In a 100:1 strain wave gear a toothed spring element passes up to 82 Nm from a fixed ring with 202 teeth of module 0.25 to the output flange, without backlash. Measured from the flange's face, it is held there by eight M5 screws on a 24 mm circle and centred on a 13.5 mm spigot, with two 3 mm dowels on a 19 mm circle standing 2 mm proud; the ring's teeth reach from 16.5 to 27.5 mm, behind a 52 mm throat through which the piece must pass. A ball bearing 48.2 mm in outside diameter and 8 mm wide, centred at 22.5 mm, bends it 0.25 mm outward at two opposite places and inward between them, turning in it at up to 6,500 rpm in grease; 1,200 pieces are needed a year.

The piece must bend easily yet be stiff in torsion, so it is a thin cup with 200 teeth outside its rim. Tempered 42CrMo4 is drilled as a solid blank, bored, turned thin, toothed on an expanding mandrel and shot peened against fatigue.

The wall is 0.35 mm, where 82 Nm give 63 MPa of shear. The diaphragm is 0.4 mm and sees 82,000 / (2π × 17² × 0.4) = 113 MPa beside the boss fillet. Over the middle of the bearing 0.66 mm remain under the tooth roots, and bending there gives 206,000 × 3 × 0.25 / 24.4² × 0.33 = 86 MPa, before the notch effect of the roots.

The bent cup opens like a cone from its diaphragm, by 0.25 mm over 20 mm. The teeth are therefore cut 0.0125 mm deeper for each millimetre toward the rim, so they lie level in the mesh.

The boss is 2.7 mm thick. Its dowel holes are 3.05 mm: friction carries the torque, and the dowels catch a slip.

The model, in FreeCAD:

```python
"""Flexspline. Drawn round, as it is made; in the gear the wave generator holds it oval"""

import FreeCAD as App
import Part
from FreeCAD import Vector
from math import atan, cos, degrees, pi, radians, sin, tan


def C(size):
    return "chamfer", size


def R(size):
    return "radius", size


race_z = 9.5
output_l = 13.5
spigot_d = 13.5
output_turn = 15
cup_holes = (24, 8, output_turn + 22.5)
dowel_holes = (19, 2, output_turn + 45)
dowel_slip_d = 3.05
rear_ring_l = 7
module, cup_teeth, ring_teeth = 0.25, 200, 202
pressure_angle = 30
addendum, root_radius = 0.7 * module, 0.4 * module
wave = module * (ring_teeth - cup_teeth) / 2
cup_tip_d = module * cup_teeth + 2 * addendum
spline_z = race_z + rear_ring_l
nose_l = 5.5
pilot_l = 6
flange_t = 10
flange_front = nose_l + pilot_l
flange_rear = flange_front + flange_t
spline_l = flange_rear + 3
cup_l, cup_bore, cup_wall, diaphragm = spline_z + spline_l - output_l, 48.2, 0.35, 0.4
cup_boss_d, cup_boss_t, cup_teeth_w, cup_knee, cup_hole_d = 32, 2.7, 12.5, 1.2, 5.3
cup_d = cup_bore + 2 * cup_wall
flex_w, flex_sunk = 8, 1  # the wave generator's bearing, and how far it stands below the rim
ball_row = cup_l - flex_sunk - flex_w / 2
lead_taper = wave / (ball_row - cup_boss_t + diaphragm / 2)
cup_outside = [(cup_boss_d, 0, C(0.3)), (cup_boss_d, cup_boss_t - diaphragm, R(1)), (cup_d, cup_boss_t - diaphragm, R(cup_knee + cup_wall)),
               (cup_d, cup_l - cup_teeth_w - 1.5), (cup_tip_d, cup_l - cup_teeth_w), (cup_tip_d, ball_row), (cup_tip_d - 2 * lead_taper * (cup_l - ball_row), cup_l, C(0.3))]
cup_inside = [(spigot_d, 0, C(0.3)), (spigot_d, cup_boss_t, C(0.4)), (cup_bore, cup_boss_t, R(cup_knee)), (cup_bore, cup_l, C(0.15))]


def cornered(points):
    """A closed outline with its corners cut. For each point: the point itself, the two ends of its chamfer, or three points of its arc."""
    flat = [Vector(d / 2, 0, z) for d, z, *_ in points]
    ends = []
    for k, point in enumerate(points):
        if len(point) == 2:
            ends.append([flat[k]])
            continue
        kind, size = point[2]
        back = (flat[k - 1] - flat[k]).normalize()
        on = (flat[(k + 1) % len(flat)] - flat[k]).normalize()
        if kind == "chamfer":
            ends.append([flat[k] + back * size, flat[k] + on * size])
        else:
            half = back.getAngle(on) / 2
            leg = size / tan(half)
            middle = flat[k] + (back + on).normalize() * (size / sin(half) - size)
            ends.append([flat[k] + back * leg, middle, flat[k] + on * leg])
    return ends


def section(outside, inside):
    """Half the section of a turned piece, with its chamfers and radii."""
    corners = cornered(outside + inside[::-1])
    edges = []
    for ends, following in zip(corners, corners[1:] + corners[:1]):
        if len(ends) == 3:
            edges.append(Part.Arc(*ends).toShape())
        elif len(ends) == 2:
            edges.append(Part.LineSegment(*ends).toShape())
        edges.append(Part.LineSegment(ends[-1], following[0]).toShape())
    return Part.Face(Part.Wire(edges))


def spots(circle, z=0):
    """The places of a hole circle in the plane z."""
    pcd, count, first = circle
    angles = [radians(first + 360 * k / count) for k in range(count)]
    return [Vector(pcd / 2 * cos(a), pcd / 2 * sin(a), z) for a in angles]


def tooth_space(teeth, way):
    """One space about the x axis, open toward the axis (way 1) or away from it (way -1): mouth, foot of the flank, bottom, foot, mouth."""
    lean, pitch_r, over = radians(pressure_angle), module * teeth / 2, addendum + 0.1
    centre = pi * module / 4 / tan(lean) - root_radius / sin(lean)
    flank = [(pitch_r - way * over, pi * module / 4 + over * tan(lean)), (pitch_r + way * (centre + root_radius * sin(lean)), root_radius * cos(lean))]
    return [*flank, (pitch_r + way * (centre + root_radius), 0), *[(x, -y) for x, y in flank[::-1]]]


def tooth_space_face(teeth, way):
    points = [Vector(x, y, 0) for x, y in tooth_space(teeth, way)]
    sides = Part.makePolygon([points[3], points[4], points[0], points[1]])
    bottom = Part.Arc(*points[1:4]).toShape()
    return Part.Face(Part.Wire(sides.Edges + [bottom]))


origin, axis = Vector(0, 0, 0), Vector(0, 0, 1)
pitch_r = module * cup_teeth / 2
tapered = (App.Placement(origin, App.Rotation(axis, 180 / cup_teeth))
           * App.Placement(Vector(pitch_r, 0, ball_row), App.Rotation(Vector(0, 1, 0), -degrees(atan(lead_taper))))
           * App.Placement(Vector(-pitch_r, 0, cup_l - ball_row + 0.5), App.Rotation()))
profile = tooth_space_face(cup_teeth, -1).transformed(tapered.toMatrix())
space = profile.extrude(Vector(lead_taper, 0, -1).normalize() * (cup_teeth_w + 2.5))

cup = section(cup_outside, cup_inside).revolve(origin, axis, 360)
cup.rotate(origin, axis, 180 / cup_teeth)  # the seam runs in a tooth space, so every tooth tip stays whole
cup = cup.cut([space.rotated(origin, axis, 360 * k / cup_teeth) for k in range(cup_teeth)])
holes = [Part.makeCylinder(cup_hole_d / 2, cup_boss_t + 2, p) for p in spots(cup_holes, -1)]
holes += [Part.makeCylinder(dowel_slip_d / 2, cup_boss_t + 2, p) for p in spots(dowel_holes, -1)]
cup = cup.cut(holes)

result = cup
Part.show(result)
```
